- Keeps a small sliding blade flat on a fixed knife in a flower cutter.
- Datum: centre of the fixed knife's 16 mm bore, on its top face. The blade moves along x.
- Blade: steel, 24 wide, 2 thick, 33.5 long. Its edge runs from x = 8.5 (open) to −9.5 (shut), at up to 180 strokes a minute.
- A stem 12 mm wide stands on the blade and moves with it, toward a crank at +x.
- Suction of up to 0.18 bar above the blade tries to lift it.
- Room: x = −18 to 44.5; half-width 19 up to x = 22, then 17; height 4.
- Four 2.2 mm screws hold it down at x = −13 and 12, y = ±15.3.
- Dry, with plant dust and no oil. Ten a year.

Lift is the problem: 0.018 N/mm² × 33.5 × 24 gives up to 14.5 N on the blade. Two lips over its edges hold it down along its whole length, open or shut.

Under so light a load, phosphor bronze can run against hardened steel without oil. Ten pieces are milled. The underside and the blade's way are cut in one set-up, so the two are parallel, and the part is then turned over and faced to 3.5 mm.

The way is 24.1 wide and 2.05 deep, which leaves 0.05 mm beside the blade on each side and above it. Over it, an 18 mm window passes the 12 mm stem and clears the 16 mm bore. What remains are lips 3 mm wide and 1.45 thick.

The way is open toward the crank and ends at x = −13. Its 3.2 mm corner radii then lie just beyond the blade's square corners at −9.5. Outside, the shape follows the room and leaves land for the four 2.4 mm screw holes.

CAD program (build123d, mm):

```python
"""Knife guide."""

from collections import namedtuple
from functools import cache
from build123d import *

Bore = namedtuple("Bore", "at along d depth kind fine", defaults=("drill", None))  # kind: drill, sink (with a chamfered mouth), ream or tap; fine: the pitch of a fine thread
Z = Vector(0, 0, 1)
BASE = (Align.CENTER, Align.CENTER, Align.MIN)
BOTH = (-1, 1)
LEAD_IN = 0.5


def down(points, top, d, depth=None, kind="drill"):
    """Holes from a face at z = top, right through unless a depth is given."""
    return [Bore((x, y, top), (0, 0, -1), d, depth or top, kind) for x, y in points]


KNIFE_T = 2
KNIFE = (33.5, 24)
GIB_T, GIB_PLAY, GIB_WINDOW, GIB_FRONT = 3.5, 0.05, 18, -13  # the knife guide's lips hold the blade down on both sides, over its whole stroke
FIXED_KNIFE = [(-17.5, 18.5), (16, 18.5), (21.5, 16.5), (44, 16.5)]
FIXED_KNIFE_SCREWS = [(x, s * 15.3) for x in (-13, 12) for s in BOTH]


def frame(origin, z=Z, x=None):
    """A place: its origin, the way its z points, and the way its x points."""
    return Location(Plane(origin, x_dir=x, z_dir=z) if x is not None else Plane(origin, z_dir=z))


def drill(bores):
    """Cuts holes in the part that is being built."""
    for d, depth in {(b.d, b.depth) for b in bores}:
        with Locations(*[frame(Vector(b.at) - Vector(b.along), b.along) for b in bores if (b.d, b.depth) == (d, depth)]):
            Cylinder(d / 2, depth + 2, align=BASE, mode=Mode.SUBTRACT)
    for b in bores:
        if b.kind == "sink":
            lead_in(b.at, -Vector(b.along), b.d)


def lead_in(at, out, d):
    """Chamfers the mouth of a bore in the part that is being built."""
    with Locations(frame(at, -Vector(out))):
        Cone(d / 2 + LEAD_IN, d / 2 - LEAD_IN, 2 * LEAD_IN, align=BASE, mode=Mode.SUBTRACT)


def along_x(half):
    """An outline from its half at +y."""
    return [*[(x, -y) for x, y in half], *reversed(half)]


def bed_outline():
    """Of the fixed knife, and of the knife guide that lies on it."""
    with BuildSketch() as outline:
        Polygon(*along_x(FIXED_KNIFE), align=None)
        fillet([v for k in (0, -1) for v in outline.vertices().group_by(Axis.X)[k]], 0.8)
    return outline.sketch


def gib_opening(width, corner):
    """Open toward the crank."""
    length = FIXED_KNIFE[-1][0] + 8 - GIB_FRONT
    with BuildSketch() as opening:
        with Locations((GIB_FRONT + length / 2, 0)):
            RectangleRounded(length, width, corner)
    return opening.sketch


GIB_WAY, GIB_SIGHT = (KNIFE[1] + 2 * GIB_PLAY, 3.2), (GIB_WINDOW, 5.5)
GIB_HOLES = down(FIXED_KNIFE_SCREWS, GIB_T, 2.4)


@cache
def make_knife_guide():
    """A way for the blade, under two lips that stop the suction from lifting it off the fixed knife."""
    with BuildPart() as part:
        extrude(bed_outline(), GIB_T, dir=Z)
        extrude(gib_opening(*GIB_WAY), KNIFE_T + GIB_PLAY, mode=Mode.SUBTRACT)
        extrude(gib_opening(*GIB_SIGHT), GIB_T, mode=Mode.SUBTRACT)
        drill(GIB_HOLES)
    return part.part


result = make_knife_guide()
```
